Close the right side of a machine cabinet. Datum: middle of the upper edge on the outer face, x right and y up as seen from outside.

The stand's face lies 5 mm behind the outer face. Its top is at y = -2 and its underside at y = -798. Both have M6 threads at x = ±200, 17 mm behind the outer face; the upper ones also hold the hood. Front and rear skins leave 796 mm between them.

A removable cover, 280 x 644 mm, centred at (-175, -385), carries a fan and the main switch's knob. Its M4 screws sit at ±130 and at 0 and ±312 from its centre. The M25 mains gland at (-90, -205) must stay put with its cable when the cover is off; the cover has a 42 mm notch for it. An earth wire needs an M5 stud at (210, -615). The room is dry, but the deck above may be splashed. We build 40 a year.

The skin is a large plain cover with one service opening. I cut it from 2 mm DC01, fold it and powder-coat it, with the earth point left bare.

Flanges of 30 mm fold inward at top and bottom. The upper one hooks over the stand, so the skin hangs while it is being screwed on, and the hood's screws pass through it. The lower one is screwed from below. Both have 6.6 mm holes at ±200.

The skin has 1 mm of play each way: it is 795 mm wide in a gap of 796 mm, and its flanges stand 797 mm apart inside, on a stand 796 mm high. Made size to size it would bind, because four coats of about 0.08 mm take 0.3 mm each way; now they leave 0.7 mm. The lower flange's screws draw it up to the stand.

The opening is 236 x 600 mm and leaves the cover a lap of 22 mm all round. Six 5.4 mm holes in that border take press-in M4 nuts, because 2 mm of sheet is thin for a thread.

A rounded tongue, 66 mm wide, reaches into the opening and carries the gland in a 25.5 mm hole. It laps the cover's 42 mm notch by 12 mm on each side. The mains cable therefore stays where it is when the cover comes off.

CAD program (build123d, mm):

```python
"""Right skin."""

from build123d import *

WIDTH, DEPTH = 1200, 800
CABINET_H = 800
SHEET = 2
SKIN_FLANGE = 30
PLAY = 1  # in the gap between front and rear skins, and between the flanges over the stand's height; the coats take 0.3 of it
HOOD_FLANGE = 40
SCREW_INSET, SILL_SCREWS, DECK_SCREWS, SHORT_SCREWS = 17, (-400, 0, 400), (-550, 550), (-200, 200)  # M6 along the walls' flanges
GASKET_T = 2
MAINS_COVER, MAINS_COVER_AT, MAINS_COVER_LAP = (280, 644), (-175, -385), 22  # it carries fan and knob, and opens on isolator, gland nut, earth bar and brake resistor
MAINS_COVER_SCREWS = [(x, y) for x in (-130, 130) for y in (-312, 0, 312)]
MAINS_AT = (-90, -205)
MAINS_D = 25
MAINS_TONGUE = 66
EARTH_STUDS = [(210, -615), (-120, 70)]
CLEAR = {3: 3.4, 4: 4.5, 5: 5.5, 6: 6.6, 8: 9, 10: 11, 12: 13.5, 16: 17.5}  # ISO 273
CLINCH_HOLE = 5.4  # M4
DOWN = (Align.CENTER, Align.CENTER, Align.MAX)
PY = (0, 1, 0)
NY = (0, -1, 0)
PZ = (0, 0, 1)


def on(points, way=PZ):
    """Places on a face, their z pointing out of it."""
    return [Location(Plane(point, z_dir=way)) for point in points]


def level(points, z=0, at=(0, 0)):
    return [(at[0] + x, at[1] + y, z) for x, y in points]


def block(xs, ys, zs, mode=Mode.ADD):
    with Locations((sum(xs) / 2, sum(ys) / 2, sum(zs) / 2)):
        Box(*(abs(b - a) for a, b in (xs, ys, zs)), mode=mode)


def across(size, middle=0):
    return (middle - size / 2, middle + size / 2)


def drilled(points, way, diameter, depth, point=False):
    """Holes into the face that looks toward way; a blind one ends in the drill's point."""
    with Locations(*on(points, way)):
        Cylinder(diameter / 2, depth, align=DOWN, mode=Mode.SUBTRACT)
        if point:
            with Locations((0, 0, -depth)):
                Cone(0, diameter / 2, 0.3 * diameter, align=DOWN, mode=Mode.SUBTRACT)


def profile(points, plane=Plane.XZ):
    with BuildSketch(plane) as outline:
        with BuildLine():
            Polyline(*points, close=True)
        make_face()
    return outline.sketch


def folded_section(points, thickness, plane, bend=1):
    """Section of a folded strip along its middle line; bend: the inside radius in thicknesses."""
    line = [Vector(*point) for point in points]
    ways = [(b - a).normalized() for a, b in zip(line, line[1:])]
    sides, radii = {1: [], -1: []}, []
    for point, before, after in zip(line, [ways[0], *ways], [*ways, ways[-1]]):
        shift = Vector(0, 0, 1).cross(before + after) * (thickness / 2 / (1 + before.dot(after)))
        for side, corners in sides.items():
            corners.append(point + shift * side)
            if abs(turn := before.cross(after).Z * side) > 1e-6:
                radii.append((corners[-1], thickness * (bend if turn > 0 else bend + 1)))
    with BuildSketch(plane) as section:
        with BuildLine():
            Polyline(*sides[-1], *sides[1][::-1], close=True)
        make_face()
        for corner, radius in radii:
            fillet(section.vertices().sort_by_distance(corner)[0], radius)
    return section.sketch


def fold(middle, out, length, depth, t, way=-1, grow=0, mitre=False, lip=0):
    """A flange on a sheet that lies between z = 0 and way * t. middle: on its outer face; out: where that face looks.
    grow widens it past the bend to close a corner; lip is a second fold, outward, or inward if it is negative."""
    frame = Plane((*middle, 0), x_dir=out, z_dir=Vector(out).cross(Vector(0, 0, way)))
    line = [(-2 * t - 1, t / 2), (-t / 2, t / 2)] + ([(-t / 2, depth - t / 2), (lip, depth - t / 2)] if lip else [(-t / 2, 2 * t + 1)])
    extrude(folded_section(line, t, frame), length / 2, both=True)
    root, end = length / 2 + grow, depth - 2 * t if lip else depth
    tip = root - (depth - 2 * t - 1) * mitre
    leg = [(-root, 2 * t + 1), (root, 2 * t + 1), (tip, end), (-tip, end)]
    extrude(profile(leg, Plane(frame.origin, x_dir=frame.z_dir, z_dir=-frame.x_dir)), t, dir=-frame.x_dir)


def cut_out(middle, width, height, radius=0):
    with BuildSketch() as window:
        with Locations(middle):
            RectangleRounded(width, height, radius) if radius else Rectangle(width, height)
    extrude(window.sketch, 2 * SHEET, both=True, mode=Mode.SUBTRACT)


def wall(width, height):
    """A wall with its screwed flanges: a skin hangs from the deck (negative height), a hood wall stands on its gasket. The sides stand between front and rear."""
    long, skin = width == WIDTH, height < 0
    block(across(width if long else width - 2 * SHEET), (height + 2 * SHEET, -2 * SHEET) if skin else (GASKET_T + 2 * SHEET, height), (-SHEET, 0))
    for y, out, row in [(0, PY, DECK_SCREWS), (height, NY, SILL_SCREWS)] if skin else [(GASKET_T, NY, DECK_SCREWS)]:
        fold((0, y), out, width - 4 * SHEET - 3, SKIN_FLANGE if skin else HOOD_FLANGE, SHEET, mitre=True)
        drilled([(x, y, -SCREW_INSET) for x in (row if long else SHORT_SCREWS)], out, CLEAR[6], SHEET)


def round_gland(width):
    """A strip that ends round the mains gland, and runs back past the cover's edge."""
    with BuildSketch() as strip:
        with Locations(Vector(MAINS_AT) + Vector(width, 0)):
            SlotCenterToCenter(2 * width, width)
    return strip.sketch


with BuildPart() as skin:
    wall(DEPTH - PLAY, -CABINET_H - PLAY)  # the lower flange's screws draw it up to the stand
    cut_out(MAINS_COVER_AT, *(size - 2 * MAINS_COVER_LAP for size in MAINS_COVER), 5)
    extrude(round_gland(MAINS_TONGUE), -SHEET)
    drilled(level(MAINS_COVER_SCREWS, at=MAINS_COVER_AT), PZ, CLINCH_HOLE, SHEET)
    drilled(level([MAINS_AT]), PZ, MAINS_D + 0.5, SHEET)
    drilled(level(EARTH_STUDS[:1]), PZ, 5, SHEET)

result = skin.part
```
